- Job: half of a clamp that holds the root of a multicopter's arm between two hub plates. Two halves face each other across the tube.
- Datum: the arm tube's axis. The tube is carbon, 25 mm outside, 1 mm wall.
- The half's own plate lies 17.5 mm from the axis, with a 3.2 mm hole on the centre line for an M3 x 6 screw. Plates are 2 mm thick.
- Two M3 bolts, 16 mm either side of the axis, run through both plates and both halves.
- At some places a longer centre screw must reach the tube and key it.
- Load: up to 290 N across the tube at full thrust. The tube must not turn or slide.
- Room: 45 mm across the arm, 10 mm along it.
- Dry outdoor use, with vibration. Arms are changed in a workshop.
- 3,200 a year.

The clamp has to grip a thin carbon tube without crushing it, and let go when the arm is changed. I mill each half from 6061, 39 mm wide and 6 mm thick, so that outline and tube seat come from one side in one setting.

The seat is 24.92 mm across, 0.08 mm under the tube; how freely the tube slides with the bolts slack is to be tested. Each split face stops 0.25 mm short of the axis, so the 0.5 mm gap lets the bolts squeeze the tube before the halves meet. At 290 N the thrust's share of the seat pressure is 290 / (25 x 6) = 1.9 MPa. The bolts press harder: at 0.5 N m above the lock nut's drag, each pulls about 0.5 / (0.2 x 0.003) = 830 N, and the two add 2 x 830 / (25 x 6) = 11 MPa. So it is the bolts that can crush the tube. Their torque is still to be set, on a spare length of tube, and then kept to with a torque driver.

The bolt holes leave about 1.9 mm of metal on both the tube side and the outside. Over the tube, 5 mm of crown carries an M3 thread right through. It takes the plate screw's 4 mm, and a longer screw can pass on to key the tube.

The part in build123d (millimetres):

```python
"""Root clamp. Half a clamp, about the tube's axis (x). It is screwed to its plate; the halves stand apart, so that the bolts squeeze the tube."""

from build123d import *

TUBE_D = 25
HUB_GAP = 35
M3_HOLE = 3.2
CLAMP_W = 39
CLAMP_T = 6
CLAMP_BOLT = 16
CLAMP_GAP = 0.5
CLAMP_SQUEEZE = 0.08
UP = (Align.CENTER, Align.CENTER, Align.MIN)

with BuildPart() as clamp:
    with BuildSketch(Plane.YZ) as face:
        with Locations((0, CLAMP_GAP / 2)):
            Rectangle(CLAMP_W, (HUB_GAP - CLAMP_GAP) / 2, align=(Align.CENTER, Align.MIN))
        Circle((TUBE_D - CLAMP_SQUEEZE) / 2, mode=Mode.SUBTRACT)
        fillet(face.vertices(), 0.5)
    extrude(amount=CLAMP_T / 2, both=True)
    with Locations((0, -CLAMP_BOLT), (0, CLAMP_BOLT)):
        Cylinder(M3_HOLE / 2, HUB_GAP / 2, align=UP, mode=Mode.SUBTRACT)
    Hole(1.5)  # M3

result = clamp.part
```
